The left leg of a toy footballer, hip to ankle, swings forward 0 to 80 degrees to kick. Sizes run from the hip axis and the player's middle plane.

- Shaft: fixed, 2 mm. Room, to 10 mm below the axis: 14.0 to 26.6 mm out, 9.6 mm above.
- Drive: a 2.6 mm dog, 6.3 mm below the axis, reaching 15.9 mm out. After 4 idle degrees it pushes forward with up to 6.2 N.
- Return: a torsion spring round the shaft, 3.9 mm across, 17.2 to 24.4 mm out. Its 0.5 mm front arm, centred 1.7 mm below the axis, presses the leg down; its rear arm runs back to a fixed peg. It must stay in place before the shaft is fitted.
- Stops, 16.2 to 23 mm out: one 6 mm behind the axis, 13.5 to 15.1 mm below; at 80 degrees, a ledge 7 to 13.8 mm behind, rising from 2.75 to 3.95 mm above.
- Boot: a socket 9.1 x 7.2 mm and 6.9 mm deep, open below, its mouth 36 mm down, centred 21.3 mm out, 4.5 mm forward.

Yearly need: 200,000.

Everything except the shaft hole can face backward, so the leg is an ABS moulding with 1.2 mm walls and an open back. One side core forms the 2.15 mm hole.

The dog works in a notch in the inner wall. The notch's front edge lies 1.3 + 6.3 x sin 4° = 1.74 mm ahead of the axis, which gives the 4 idle degrees. The thigh's top wall stops 1.5 mm ahead of the axis; at 80 degrees that edge lands on the ledge. At rest the cross wall at the knee meets the lower stop.

Inside the thigh, a shelf carries the spring's front arm. With a roof and a rib it also holds the coil on the axis until the shaft is through. The open top lets the rear arm out as the leg swings.

Two hooks, 1.2 mm thick and 7 mm wide, snap through the boot's socket. They bend by 0.45 mm over 7 mm, a strain of 1.5 x 1.2 x 0.45/7² = 1.7 %, which ABS takes for a single fitting.

The part in FreeCAD (millimetres):

```python
"""Left leg. x runs outward from the player's middle plane, y backward from the hip axis and z up from the floor; the hip axis lies at z = 55."""

import math
import FreeCAD as App
import Part
from FreeCAD import Vector

WALL, RIB_DRAFT = 1.2, 0.6
SHAFT_BORE = 2.15


def rect(u0, u1, v0, v1, radius=0):
    return [(u0, v0, radius), (u1, v0, radius), (u1, v1, radius), (u0, v1, radius)]


FRAME_X = 16.2
HIP = (0, 55)
KICK_IDLE = 4
DOG_R = 6.3
DOG_D = 2.6
SPRING_WIRE = 0.5
SPRING_R = 1.7
SPRING_X = 20.8
SPRING_SEAT_Z = HIP[1] - SPRING_R - SPRING_WIRE / 2
THIGH_X = (14.3, 26.5)
THIGH_R = 9
LEG_BACK = 6
KNEE_Z = 41.5
ANKLE_Z = 19
ANKLE_X = 21.3
SHIN_FRONT = [(14, ANKLE_Z, 0.5), (28.6, ANKLE_Z, 0.5), (30.6, KNEE_Z, 2.5), (10.8, KNEE_Z, 2.5)]
KNEE_BAND, KNEE_BAND_Y = rect(12.8, 27.6, KNEE_Z - 0.5, 44.4, 0.6), -10.4
HOOK_HALF, HOOK_Y, HOOK_Z, BARB = 4.5, (-8, -1), 12, 0.5  # the ankle's two snap hooks


def spot(axis, level, u, v):
    return Vector(*{"x": (level, u, v), "y": (u, level, v), "z": (u, v, level)}[axis])


def sketch(axis, level, corners, inset=0):
    """Start, middle and end of each corner of an outline that is moved inward by inset."""
    flat = [Vector(c[0], c[1], 0) for c in corners]
    way = math.copysign(1, sum(a.cross(b).z for a, b in zip(flat, flat[1:] + flat[:1])))
    arcs = []
    for k, (point, corner) in enumerate(zip(flat, corners)):
        a = (point - flat[k - 1]).normalize()
        b = (flat[(k + 1) % len(flat)] - point).normalize()
        left = [Vector(-t.y, t.x, 0) for t in (a, b)]
        point = point + (left[0] + left[1]) * (way * inset / (1 + a.dot(b)))
        turn = math.atan2(a.cross(b).z, a.dot(b))
        hand = math.copysign(1, turn)
        radius = max(corner[2] - inset * way * hand, 0.2) if len(corner) > 2 and corner[2] else 0
        reach = radius * math.tan(abs(turn) / 2)
        centre = point - a * reach + left[0] * (radius * hand)
        middle = centre + (point - centre).normalize() * radius if radius else point
        arcs.append([spot(axis, level, p.x, p.y) for p in (point - a * reach, middle, point + b * reach)])
    return arcs


def skin(a, b):
    """The ruled face between two parallel lines or two arcs: a plane or a cone where it can be one."""
    a0, a1 = [a.valueAt(p) for p in a.ParameterRange]
    b0, b1 = [b.valueAt(p) for p in b.ParameterRange]
    if isinstance(a.Curve, Part.Circle):
        centre = a.Curve.Center
        offset = (centre - b.Curve.Center).cross(a.Curve.Axis).Length
        twist = sum((a.tangentAt(p) - b.tangentAt(q)).Length for p, q in zip(a.ParameterRange, b.ParameterRange))
        if offset < 1e-7 and twist < 1e-7:
            first, last = a.ParameterRange
            axis = (a0 - centre).cross(a.tangentAt(first))
            return Part.makeLine(a0, b0).revolve(centre, axis, math.degrees(last - first))
        return Part.makeRuledSurface(a, b)
    return Part.Face(Part.makePolygon([a0, a1, b1, b0, a0]))


def lofted(axis, *sections):
    """A ruled loft through sections (level, outline) or (level, outline, inset)."""
    rings = []
    for section in sections:
        arcs, edges = sketch(axis, *section), []
        for (start, middle, end), following in zip(arcs, arcs[1:] + arcs[:1]):
            if (end - start).Length > 1e-6:
                edges.append(Part.Arc(start, middle, end).toShape())
            edges.append(Part.makeLine(end, following[0]))
        rings.append(edges)
    sides = [skin(a, b) for low, high in zip(rings, rings[1:]) for a, b in zip(low, high)]
    hull = Part.makeCompound([Part.Face(Part.Wire(rings[0])), *sides, Part.Face(Part.Wire(rings[-1]))])
    hull.sewShape()
    return Part.Solid(hull.Shells[0])


def lean(depth, draft):
    return abs(depth) * math.tan(math.radians(draft))


def extruded(axis, corners, start, end, draft, inset=0):
    """An outline drawn from start to end, narrowing by the draft."""
    return lofted(axis, (start, corners, inset), (end, corners, inset + lean(end - start, draft)))


def hip_bore():
    """The hole for the hip shaft with its lead-in, which a side core forms."""
    x0, x1 = THIGH_X
    wide, narrow = (SHAFT_BORE + 0.9) / 2, SHAFT_BORE / 2
    profile = [(0, x0 - 30), (wide, x0 - 30), (wide, x0), (narrow, x0 + 0.45), (narrow, x1 + 1), (0, x1 + 1), (0, x0 - 30)]
    face = Part.Face(Part.makePolygon([Vector(x, HIP[0] + r, HIP[1]) for r, x in profile]))
    return face.revolve(Vector(0, *HIP), Vector(1, 0, 0), 360)


def leg():
    x0, x1 = THIGH_X
    top = HIP[1] + THIGH_R
    front = rect(x0, x1, KNEE_Z - 0.8, top + 3)
    profile = [(-THIGH_R - 1.5, 36), (-THIGH_R, 47, 4), (-THIGH_R, top, THIGH_R - 0.1), (THIGH_R, top, THIGH_R - 0.1), (THIGH_R, 36)]

    def thigh(inset, back):
        return extruded("y", front, back, -12, RIB_DRAFT, inset).common(extruded("x", profile, 10, 30, 0, inset))

    def bevel(inset):
        return extruded("z", [(x0 - 2, -12), (x1 - 5, -12), (x1 + 2, -5), (x1 + 2, 12), (x0 - 2, 12)], 30, 70, 0, inset)

    limb = thigh(0, LEG_BACK).common(bevel(0))
    limb = limb.fuse(extruded("y", KNEE_BAND, LEG_BACK, KNEE_BAND_Y, RIB_DRAFT).common(bevel(-0.8))).removeSplitter()

    def shin_plan(x_in, x_out, y):
        return [(x_in - 1, 8), (x_in - 1, y + 2.6), (x_in + 2, y, 2), (x_out - 2, y, 2), (x_out + 1, y + 2.6), (x_out + 1, 8)]

    def shin_face(inset):
        return lofted(
            "z",
            (ANKLE_Z - 1, shin_plan(14, 28.6, -10.6), inset),
            (KNEE_Z - 2, shin_plan(11, 30.4, -14.2), inset),
            (KNEE_Z + 1 - inset / 2, shin_plan(11, 30.4, -10.8), inset),
        )

    limb = limb.fuse(extruded("y", SHIN_FRONT, LEG_BACK, -15, RIB_DRAFT).common(shin_face(0))).removeSplitter()
    limb = limb.cut(extruded("y", SHIN_FRONT, LEG_BACK + 1, -15, RIB_DRAFT, WALL).common(shin_face(WALL)))
    limb = limb.cut(thigh(WALL, LEG_BACK + 1).common(bevel(WALL)))
    limb = limb.cut(extruded("x", [(2.5, 17), (LEG_BACK + 0.1, 36), (10, 36), (10, 17)], 5, 35, 0))  # the calf narrows to the ankle
    limb = limb.cut(extruded("y", rect(x0 - 1, x1 - WALL, HIP[1] + 4.6, top + 1), LEG_BACK + 1, -1.5, RIB_DRAFT))  # open at the top, for the spring's fixed arm

    def across(low, high):
        return rect(x0 + 0.6, x1 - 0.6, low, high)

    coil = SPRING_R + SPRING_WIRE  # shelf, roof and rib hold the wound spring on the axis until the leg is on its shaft
    shelf = lofted("y", (0.5 - THIGH_R, across(SPRING_SEAT_Z - 1.3, SPRING_SEAT_Z + 0.03)), (LEG_BACK, across(SPRING_SEAT_Z - 1.15, SPRING_SEAT_Z - 0.17)))
    roof = extruded("y", across(HIP[1] + coil, HIP[1] + coil + 1), 0.8, 0.8 - THIGH_R, -RIB_DRAFT)
    rib = extruded("y", rect(SPRING_X - 0.5, SPRING_X + 0.5, SPRING_SEAT_Z - 0.5, HIP[1] + coil + 0.5), -coil, 0.5 - THIGH_R, -RIB_DRAFT)
    for part in (shelf.common(bevel(WALL / 2)), roof.common(bevel(WALL / 2)), rib):
        limb = limb.fuse(part)
    limb = limb.removeSplitter()

    pad = -DOG_D / 2 - DOG_R * math.sin(math.radians(KICK_IDLE))
    dog_way = [
        (pad, HIP[1] - 8), (10, HIP[1] - 8.3), (10, top), (-1.5, top),
        (-1.5, HIP[1] + 4.4), (4.3, HIP[1] + 4.2, 4), (4.3, HIP[1] - 4.2, 4), (pad, HIP[1] - 4.4),
    ]
    limb = limb.cut(extruded("x", dog_way, x0 - 1, FRAME_X, 0))  # the dog's way

    for way in (1, -1):
        hook = [
            (HOOK_HALF - WALL, ANKLE_Z + 0.6), (HOOK_HALF - WALL, HOOK_Z - 2.2), (HOOK_HALF - 0.3, HOOK_Z - 2.2),
            (HOOK_HALF + BARB, HOOK_Z - 0.5), (HOOK_HALF + BARB, HOOK_Z), (HOOK_HALF, HOOK_Z), (HOOK_HALF, ANKLE_Z + 0.6),
        ]
        limb = limb.fuse(extruded("y", [(ANKLE_X + way * u, v) for u, v in hook], HOOK_Y[1], HOOK_Y[0], RIB_DRAFT))
    limb = limb.removeSplitter()

    return limb.cut(hip_bore())


result = leg()
Part.show(result)
```
